- Fine adjustment for the force of a grinding wheel on its work. The force comes from weights on a rod; this one is the smaller, and stands outermost.
- Rod: 18 mm diameter, rising at 11.2 degrees from a pivot. Measured along it from the pivot, the larger weight ends at 303 mm and the rod at 335 mm.
- The pivot's other arm pushes the wheel spindle at a radius of 55 mm. This weight should supply 70 to 80 N of that push when it stands against the larger one.
- It must slide along the rod by hand and stay put where it is fixed, while the rod tips by up to 15 degrees.
- Room: the machine's side is 47 mm from the rod's axis.
- Coolant splash and grit. Quantity: 20 a year.

The push fixes the mass. A steel disc of 86 mm diameter and 32 mm length weighs about 1.38 kg, or 13.5 N. Its middle stands 319 mm along the rod, 313 mm level from the pivot, so it adds 13.5 x 313 / 55 = 77 N. Sliding it 10 mm changes that by about 2.4 N, which is fine enough for trimming.

The diameter is as large as the room sensibly allows, with 4 mm left beside the machine. That keeps the weight short, so it ends level with the rod instead of hanging over.

The bore is 18.2 mm and slides easily on the rod. One M8 hole runs from the outside to the bore at mid-length. A 20 mm set screw in it grips the rod and lies 14 mm below the surface, where nothing can catch on it.

Only mass counts here, so it is the cheapest steel, S235, turned from a sawn round and painted against the coolant.

The part in build123d (millimetres):

```python
"""Trim weight. z runs outward along the rod from the face against the larger weight, 303 mm from the pivot; y points up, so the screw enters from below."""

from math import ceil, radians, sin, tan
from build123d import *

X, Y, Z = Vector(1, 0, 0), Vector(0, 1, 0), Vector(0, 0, 1)
ADD = Mode.ADD
CUT = Mode.SUBTRACT
ROD_D = 18
WEIGHT_D = 86
TRIM_WEIGHT_L = 32


def facing(point, way):
    """The plane at point that looks along way; its y is up unless way is upright."""
    way = Vector(way).normalized()
    return Plane(Vector(point), X if abs(way.Z) > 0.999 else Z.cross(way), way)


def closed(arcs):
    """The wire through (start, middle, end) arcs, or single points, with straight lines between."""
    edges = []
    for arc, following in zip(arcs, arcs[1:] + arcs[:1]):
        if len(arc) == 3:
            edges.append(Edge.make_three_point_arc(*arc))
        if (arc[-1] - following[0]).length > 1e-6:
            edges.append(Edge.make_line(arc[-1], following[0]))
    return Wire(edges)


def corner(before, point, after, r):
    if not r:
        return (point,)
    a, b = (before - point).normalized(), (after - point).normalized()
    half = radians(a.get_angle(b)) / 2
    return point + a * (r / tan(half)), point + (a + b).normalized() * (r / sin(half) - r), point + b * (r / tan(half))


def outline(corners):
    """A face from corners (u, v) or (u, v, radius)."""
    points = [Vector(*c[:2]) for c in corners]
    return Face(closed([corner(points[k - 1], points[k], points[(k + 1) % len(points)], sum(c[2:])) for k, c in enumerate(corners)]))


def disc(d, u=0, v=0):
    return Face(Wire.make_circle(d / 2, Plane((u, v, 0))))


def boss(d, points, way, length, mode=ADD):
    points = points if isinstance(points, list) else [points]
    extrude([facing(p, way) * disc(d) for p in points], length, dir=way, mode=mode)


def holes(d, points, way, depth):
    boss(d, points, way, depth, CUT)


def lathe(profile, mode=ADD, place=Location()):
    """Revolves corners (r, z) or (r, z, radius) about the z of place."""
    revolve(place * (Plane.XZ * outline(profile)), Axis(place), mode=mode)


def stepped(start, steps, edge, side):
    """Corners (r, z) along diameters outside (side 1) or inside (-1), with their edges broken; a thread has a lead, and a relief at its shoulder."""
    lands = []
    for k, (d, end, *pitch) in enumerate(steps):
        walls = [0 <= j < len(steps) and side * (steps[j][0] - d) > -0.1 for j in (k - 1, k + 1)]
        if pitch and any(walls):
            width, root = max(ceil(4 * pitch[0]) / 2, 1.5), d - 1.6 * pitch[0] if side > 0 else d + 0.6
            parts = [(root, start, start + width, 0), (d, start + width, end, pitch[0])] if walls[0] else [(d, start, end - width, pitch[0]), (root, end - width, end, 0)]
        else:
            parts = [(d, start, end, sum(pitch))]
        lands, start = lands + parts, end
    corners = []
    for k, (d, low, high, pitch) in enumerate(lands):
        for j, z, way in ((k - 1, low, 1), (k + 1, high, -1)):
            free = not 0 <= j < len(lands)
            drop = d if free else side * (d - lands[j][0]) / 2
            size = 0.75 * pitch if pitch and side > 0 and drop > pitch else edge if free else min(edge, 0.5) * (drop > 0.9 and not pitch)
            corners += [(d / 2 - side * size, z), (d / 2, z + way * size)][::way] if size else [(d / 2, z)]
    return corners


def turned(start, *steps, bore=0, edge=0.5, place=Location()):
    """Diameters along z: from start, each step is (diameter, where it ends); edge is the chamfer at both ends."""
    end = steps[-1][1]
    inside = stepped(start, [(bore, end)], min(edge, 0.5), -1) if bore else [(0, start), (0, end)]
    lathe(stepped(start, steps, edge, 1) + inside[::-1], place=place)


bore = ROD_D
length = TRIM_WEIGHT_L

with BuildPart() as p:
    turned(0, (WEIGHT_D, length), bore=bore + 0.2, edge=1)
    holes(8, (0, 0, length / 2), -Y, WEIGHT_D / 2)

result = p.part
```
